This door closes the cells' well in a toy's belly. Origin: centre of the well on the belly's underside; x forward, z up, in mm.

1. It fits a rebate 63.6 × 59.2 and 1.8 deep. The rebate has a rounded bay of 4.7 radius round (-37,-6), with an M2.5 threaded insert above.
2. Two slots in the front edge, at y = ±13, are 12.6 wide and reach from z 1.8 to 3.4, with free space behind.
3. It may stand 1.5 proud, level with the cloth around it.
4. Four AA cells of 23 g lie across at z 9.6, 13.5 to 14.5 in diameter. A spring presses each one endwise with 4.5 to 6 N. They must not rattle, and must stay in when the toy is dropped.
5. It opens only with a screwdriver. The screw stays on the door, held by a washer 5 across and 0.5 thick.

Children handle it; 300,000 a year.

One edge hooks in and the other is screwed, so one tool and one screw are enough. I mould the door in ABS, 63.2 × 58.8 mm, with 0.2 mm clearance all round.

The drop sets the thickness. When the cells hit the door it bows, and its tabs draw back. At 2.8 mm thick, 1 mm of it proud of the belly, I estimate that they draw back about 1 mm. The two tabs are 12 mm wide and reach 4 mm behind the edge of the rebate, so they should hold. A drop test has to confirm it.

An ear fills the bay and carries a 2.7 mm hole. On the inside a recess, 5.4 mm across and 0.5 deep, takes the washer that keeps the screw.

Three low ribs run across the cells and end at z 2.35, where a 14.5 mm cell begins. A 13.5 mm cell clears them by 0.5 mm, so it is the springs that stop the rattle: with a friction of 0.2, 4.5 N holds 0.9 N, four times a cell's weight of 0.23 N. The mould's parting steps under the tabs, so no slide is needed.

The part in build123d (millimetres):

```python
"""Battery cover. In a fall on the hooves the cells bow it by less than 5 mm, which draws its tabs back by 1."""

import math
from build123d import *

RIB = 1.2
PLAY = 0.1
LEAD_IN = 0.3
PAN_FLOOR = 1.8
CELL_Z = 9.6
WELL_X = 30
COVER_X, COVER_Y, COVER_THICK, EAR_X, EAR_Y, EAR_R = 31.6, 29.4, 2.8, -37, -6, 4.5
COVER_FACE, TABS, TAB_WIDE, TAB_LONG = PAN_FLOOR - COVER_THICK, (-13, 13), 12, 4.2
KEEPER_D = 5
KEEPER_THICK = 0.5


def span(x, y, z):
    return Solid.make_box(x[1] - x[0], y[1] - y[0], z[1] - z[0], Plane((x[0], y[0], z[0])))


def turned(profile, at=(0, 0)):
    """A profile of (radius, z) revolved about an upright axis."""
    return Solid.revolve(Face(Wire.make_polygon([(r, 0, z) for r, z in profile])), 360, Axis.Z).moved(Pos(*at))


def rod(d, z0, z1, at=(0, 0)):
    return turned([(0, z0), (d / 2, z0), (d / 2, z1), (0, z1)], at)


def bore(d, mouth, end, at=(0, 0), lead=LEAD_IN):
    """A hole with a lead-in at its mouth."""
    way = math.copysign(lead, end - mouth)
    return turned([(0, mouth), (d / 2 + lead, mouth), (d / 2, mouth + way), (d / 2, end), (0, end)], at)


def about(centre, size):
    return (centre - size / 2, centre + size / 2)


def cover_sketch(grow=0):
    """The cover with the ear for its screw."""
    with BuildSketch() as sketch:
        RectangleRounded(2 * (COVER_X + grow), 2 * (COVER_Y + grow), 1.5 + grow)
        with Locations((EAR_X + EAR_R, EAR_Y)):
            SlotCenterToCenter(2 * EAR_R, 2 * (EAR_R + grow))
        fillet([v for v in vertices() if abs(v.X + COVER_X + grow) < 0.01 and abs(v.Y - EAR_Y) < EAR_R + 1], 2.5 - grow)
    return sketch.sketch


with BuildPart() as cover:
    extrude(cover_sketch().moved(Pos(0, 0, COVER_FACE)), COVER_THICK, dir=(0, 0, 1))
    add([span((COVER_X - 2.2, COVER_X + TAB_LONG), about(y, TAB_WIDE), (PAN_FLOOR + PLAY, PAN_FLOOR + 1.4)) for y in TABS])
    add([span((COVER_X - 2.2, COVER_X), about(y, TAB_WIDE), (PAN_FLOOR, PAN_FLOOR + PLAY)) for y in TABS])
    add([span((-WELL_X + 3, WELL_X - 3), about(y, RIB), (PAN_FLOOR, CELL_Z - 7.25)) for y in (-20, 0, 20)])
    add([bore(2.7, COVER_FACE, PAN_FLOOR, (EAR_X, EAR_Y), 0.2), rod(KEEPER_D + 0.4, PAN_FLOOR - KEEPER_THICK, PAN_FLOOR, (EAR_X, EAR_Y))], mode=Mode.SUBTRACT)

result = cover.part
```
